Top of a robot's steel box, 388 mm square outside; 20 a year. A lamp tower stands on it and can lift or press with 375 N at each foot.

Datum: centre, y rearward. It lies on side rails at x ±183, with 4.2 mm tapping screws at y −150, 0 and 150.

The tower's feet are 30 mm discs at (±121, ±70). Under each, a threaded insert sits in a frame tube, with a head 13 mm across and 1.5 mm high above the tube.

It also takes:
- cable grommets: a 20 mm hole at the centre, 40 mm holes at (±42, 0)
- a stop button with a 22 mm neck at (−150, 150)
- a main switch with a 22 mm neck at (152, 154)
- an M4 earth stud at (−116, −152)
- a radio case, two 4.2 mm tapping screws at (±29, 50)

It is wiped daily.

The inserts' heads settle the thickness. At 1.5 mm the sheet is level with them, so each foot rests on the head and on the sheet together. The tower's 375 N then goes straight into the frame tube and doesn't bend the deck. A thicker sheet would lift the feet off the inserts, and the screws would pull at these.

Four 14 mm holes clear the 13 mm heads. The rest is a flat, laser-cut DC01 square of 388 mm with 2 mm corners, powder coated. The coat, about 0.07 mm on each face, would lift the feet 0.14 mm off the inserts. So the top is masked 32 mm across round each 14 mm hole, and the underside in two 20 mm strips at y ±70, where it lies on the inserts' tubes, from one side rail to the other. The coat left on the side rails is 37 mm from the feet, so the tower's screws easily draw the sheet down the last 0.07 mm. The bare rim that shows on top is touched up once the tower is screwed on.

The rail screws get 5 mm holes, which take up errors in the frame. The radio's screws bite into the sheet itself, so those two are 3.3 mm pilots. Both necks have 22.3 mm holes, and the earth stud is pressed into 4 mm.

CAD program (build123d, mm):

```python
"""Deck."""

from build123d import *

SIDES = (-1, 1)
SCREW_HOLE = 5
PILOT = 3.3  # for tapping screws 4.2
STUD_HOLE = 4
RIVET_NUT_ROOM = 14
GROMMET = (20, 15, 25)
WIDE_GROMMET = (40, 32, 48)
TUBE = 20
FRAME = 386
HALF = FRAME / 2
RAIL = HALF - TUBE / 2  # centre line of the outer rails
SCREW_Y = 150  # outer rail screws
SKIN_T, SHEET_T = 1, 1.5
BOX = FRAME + 2 * SKIN_T
PANEL_PLAY = 0.3
DECK_EARTH = (-116, -152)
MAIN_AT = (152, 154)
MAIN_D = 22
STOP_AT = (-150, 150)
STOP_D = 22
WIDE_GROMMET_X = 42
RADIO_AT = (0, 50)
RADIO_EARS = 58
COLLAR_BOLT = (121, 70)  # the tower's feet


def grid(centre, pitch):
    return [(centre[0] + i * pitch[0] / 2, centre[1] + j * pitch[1] / 2) for i in SIDES for j in SIDES]


def pair(centre, dx, dy):
    return [(centre[0] + s * dx / 2, centre[1] + s * dy / 2) for s in SIDES]


DECK_SCREW_YS = (-SCREW_Y, 0, SCREW_Y)
DECK_SCREWS = [(s * RAIL, y) for s in SIDES for y in DECK_SCREW_YS]
RADIO_SCREWS = pair(RADIO_AT, RADIO_EARS, 0)
WIDE_GROMMETS = pair((0, 0), 2 * WIDE_GROMMET_X, 0)
COLLAR_BOLTS = grid((0, 0), (2 * COLLAR_BOLT[0], 2 * COLLAR_BOLT[1]))


def holes(points, d):
    """Round holes, as a sketch."""
    with BuildSketch() as sketch:
        with Locations(*points):
            Circle(d / 2)
    return sketch.sketch


with BuildPart() as deck:
    with BuildSketch():
        RectangleRounded(BOX, BOX, 2)
        add(holes(DECK_SCREWS, SCREW_HOLE), mode=Mode.SUBTRACT)
        add(holes(COLLAR_BOLTS, RIVET_NUT_ROOM), mode=Mode.SUBTRACT)
        add(holes([DECK_EARTH], STUD_HOLE), mode=Mode.SUBTRACT)
        add(holes([(0, 0)], GROMMET[0]), mode=Mode.SUBTRACT)
        add(holes(WIDE_GROMMETS, WIDE_GROMMET[0]), mode=Mode.SUBTRACT)
        add(holes([STOP_AT], STOP_D + PANEL_PLAY), mode=Mode.SUBTRACT)
        add(holes([MAIN_AT], MAIN_D + PANEL_PLAY), mode=Mode.SUBTRACT)
        add(holes(RADIO_SCREWS, PILOT), mode=Mode.SUBTRACT)
    extrude(amount=SHEET_T)

result = deck.part
```
